Each axle of a small field robot is a closed box. This wall shuts one end of it, carries the wheel's housing and takes the foot of a spring-damper. Four are needed a year.

Datum: the axle's centre line, y toward the robot's middle, z up.
- Floor sheet at z -33 and lid at z 92, both with M4 screws at y ±40. The floor also has 3 mm locating pins at y ±25.
- Side sheets at y ±57, with M4 screws at z -4 and 72.
- Wheel housing: 24 mm spigot on the datum, with M4 threads at y and z ±13.5. The wheel puts 180 N on it, 92 mm outboard.
- Damper eye: M5 bolt at y 77, z -22, pushing with up to 204 N.
- A 5 mm rod and a 1 mm wire cross the wall at z 14 and sweep from y 28 to 54. They part the slit of a 2 mm rubber wiper, which is glued to the wall's inner face from y 22 to 56.8 and z 5 to 23.
- Mud and showers outside.

Everything here lies in one plane, so I cut it from 8 mm 6061 plate by laser, then drill, tap and ream it in a jig. Eight millimetres leaves 2 mm on each side of an M4 thread in the edge, so floor, lid and side sheets screw straight to the wall without brackets.

The damper's foot is a lug of the same plate, 19 mm high at its root. With 204 N acting 20 mm out, the bending stress is 204 × 20 / 481 = 8.5 MPa. The bolt threads into the lug.

The 24 mm bore is reamed right through, with a lead-in on both faces, so the wall fits either end of the box. The spigot carries the forces across the axle, and the four screws hold the housing against the tilt of the overhung wheel.

Rod and wire get a slot 10 mm high from y 26. It runs out through the edge, because the rod sweeps to y 54 and would leave only a sliver of wall there. The side sheet shuts the slot's open end, and the rubber wiper covers the rest from inside against mud and showers, with 4 mm of wall to glue to above, below and at the closed end. Two pin holes, 6 mm deep, fix the wall's place on the floor.

The part in build123d (millimetres):

```python
"""End wall."""

import math
from build123d import *

X, Y, Z = Vector(1, 0, 0), Vector(0, 1, 0), Vector(0, 0, 1)
SIDES = (1, -1)
PITCH = {2: 0.4, 2.5: 0.45, 3: 0.5, 4: 0.7, 5: 0.8, 6: 1.0, 8: 1.25}  # ISO metric coarse
CLEAR = {2: 2.4, 2.5: 2.9, 3: 3.4, 4: 4.5, 5: 5.5, 8: 8.4}
LEAD_IN, THREAD_L = 0.4, 11
SLAB = 8
BALL_W = 12
PIN_D = 3
HOUSING_SPIGOT = 24
HOUSING_SCREWS = [(13.5 * a, 13.5 * b) for a in SIDES for b in SIDES]
STEERING_ARM_T = 16
BOX_Y = 57
FLOOR_Z = -33
LID_Z = 92
EDGE_SCREWS_Y, EDGE_SCREWS_Z = (-40, 40), (-4, 72)
WALL_DOWELS = (-25, 25)
DOWEL_DEPTH = 6
TRACK_Z = STEERING_ARM_T / 2 + BALL_W / 2
TRACK_SLOT = 26
TRACK_SLOT_H = 10
PIVOT_Y = 77
LUG_Z = -22
BOSS_R = 8
CUT = Mode.SUBTRACT
STANDING = (Align.CENTER, Align.CENTER, Align.MIN)


def along(at, way, across=None):
    """A place whose z points that way."""
    return Plane(origin=at, x_dir=across, z_dir=way).location


def both(half):
    return (-half, half)


def oblong(u, v, radius=0):
    return [(u[0], v[0], radius), (u[1], v[0], radius), (u[1], v[1], radius), (u[0], v[1], radius)]


def outline(corners, plane=Plane.XY):
    """A sketch of a polygon whose corners (u, v, radius) are rounded."""
    points, turns = [Vector(c[0], c[1]) for c in corners], []
    for k, (corner, here) in enumerate(zip(corners, points)):
        back, on = (points[k - 1] - here).normalized(), (points[(k + 1) % len(points)] - here).normalized()
        radius, half = corner[2] if len(corner) > 2 else 0, math.radians(back.get_angle(on)) / 2
        reach = radius / math.tan(half)
        turns.append((here + back * reach, here + (back + on).normalized() * (radius / math.sin(half) - radius), here + on * reach) if radius else (here,))
    with BuildSketch(plane) as sketch:
        with BuildLine():
            for k, turn in enumerate(turns):
                if (turn[0] - turns[k - 1][-1]).length > 1e-6:
                    Line(turns[k - 1][-1], turn[0])
                if len(turn) > 1:
                    ThreePointArc(*turn)
        make_face()
    return sketch.sketch


def plate(corners, thickness, plane=Plane.XY, mode=Mode.ADD):
    extrude(outline(corners, plane), thickness, dir=plane.z_dir, mode=mode)


def rod(points, way, d, length, mode=Mode.ADD):
    with Locations(*(along(p, way) for p in points)):
        Cylinder(d / 2, length, align=STANDING, mode=mode)


def drill(points, way, d, depth):
    rod(points, way, d, depth, CUT)


def tap(points, way, d, depth):
    """Blind threads, with the tapping hole three pitches deeper."""
    drill(points, way, d, depth)
    drill(points, way, d - PITCH[d], depth + 3 * PITCH[d])


def seat(points, way, d, depth):
    """Fitting bores, with a lead-in."""
    drill(points, way, d, depth)
    with Locations(*(along(p, way) for p in points)):
        Cone(d / 2 + LEAD_IN, d / 2, LEAD_IN, align=STANDING, mode=CUT)


with BuildPart() as wall:
    lug, top = PIVOT_Y + BOSS_R, LUG_Z + BOSS_R
    plate([(-BOX_Y, FLOOR_Z), (lug, FLOOR_Z, BOSS_R), (lug, top, BOSS_R), (BOX_Y, top), (BOX_Y, LID_Z), (-BOX_Y, LID_Z)], SLAB, Plane.YZ.offset(-SLAB / 2))
    plate(oblong((TRACK_SLOT, BOX_Y + TRACK_SLOT_H), [TRACK_Z + z for z in both(TRACK_SLOT_H / 2)], TRACK_SLOT_H / 2), SLAB, Plane.YZ.offset(-SLAB / 2), CUT)  # track rod and wire
    for s in SIDES:
        seat([(s * SLAB / 2, 0, 0)], -s * X, HOUSING_SPIGOT, SLAB / 2)
        tap([(0, s * BOX_Y, z) for z in EDGE_SCREWS_Z], -s * Y, 4, THREAD_L)
    drill([(-SLAB / 2, y, z) for y, z in HOUSING_SCREWS], X, CLEAR[4], SLAB)
    drill([(0, y, FLOOR_Z) for y in WALL_DOWELS], Z, PIN_D, DOWEL_DEPTH)
    drill([(-SLAB / 2, PIVOT_Y, LUG_Z)], X, 5, SLAB)  # M5
    tap([(0, y, FLOOR_Z) for y in EDGE_SCREWS_Y], Z, 4, THREAD_L)
    tap([(0, y, LID_Z) for y in EDGE_SCREWS_Y], -Z, 4, THREAD_L)

result = wall.part
```
